- Removable lid on the base of an indoor robot. It also clamps a felt wiper that seals a moving lift column.
- It lies on a flat plastic rim, about 598 x 491 inside its rounded edge, which lies under all of it but the felt. The rim is 4 thick, of ABS, and itself bridges openings of up to 138 x 320 in the frame.
- The column, 148 x 136 with corners R2, passes through the middle and slides 200 mm.
- The felt lies in the rim, flush with its top, and reaches to 172 x 160 around the column.
- M4 screws pass through lid and rim into a welded frame, at x ±116 and ±259, y ±192 from the middle. Their places vary a little from frame to frame.
- Load: hands leaning on it during service.
- Quantity: 100 a year.

The lid has to stay flat, hold the felt down and bear a leaning hand over the frame's openings, where the soft rim helps little. Take a 2 mm sheet of 5052-H32 alone, as a strip 138 wide on a span of 138, with 300 N in the middle: the stress is 300 x 138 / 4 / 92 = 112 MPa, against a yield point of about 190, and it sags 2.6. So that sheet does, at 1.23 kg; steel would weigh nearly three times as much. It is a flat laser-cut blank, powder coated, with its upper edges broken because hands meet them.

At 544 x 464 with R36 corners it leaves a margin of the rim showing, and the end screws sit 13 from its edge. The middle opening is 151 x 139, so the column has 1.5 on each side and never rubs on metal. The plate still covers the felt by 10.5 all round, which keeps it from riding up with the column.

The eight holes are 5.2 for M4 screws, to take up the spread of the frame's threads.

The part in FreeCAD (millimetres):

```python
"""Top plate."""

import FreeCAD as App
import Part
from FreeCAD import Vector

COVER_HOLE = 5.2                                           # for M4, with room for welding and warmth
LID_L, LID_W, LID_R, LID_T = 544, 464, 36, 2
LID_SCREWS = [(sx * x, sy * 192) for sx in (-1, 1) for x in (116, 259) for sy in (-1, 1)]
COLUMN_X, COLUMN_Y, COLUMN_R = 148, 136, 2


def drill(shape, places, d, depth):
    """Holes that run from each place against its z."""
    return shape.cut([Part.makeCylinder(d / 2, depth, p - Vector(0, 0, depth)) for p in places])


def on(z, points):
    return [Vector(x, y, z) for x, y in points]


def rounded_plate(length, width, radius, thickness):
    """Plate centred on the z axis, with its upright edges rounded."""
    box = Part.makeBox(length, width, thickness, Vector(-length / 2, -width / 2, 0))
    upright = [e for e in box.Edges if abs(e.CenterOfMass.z - thickness / 2) < 1e-6]
    return box.makeFillet(radius, upright)


lid = rounded_plate(LID_L, LID_W, LID_R, LID_T)
lid = lid.cut(rounded_plate(COLUMN_X + 3, COLUMN_Y + 3, COLUMN_R + 1, LID_T))
lid = drill(lid, on(LID_T, LID_SCREWS), COVER_HOLE, LID_T)

result = lid
Part.show(result)
```
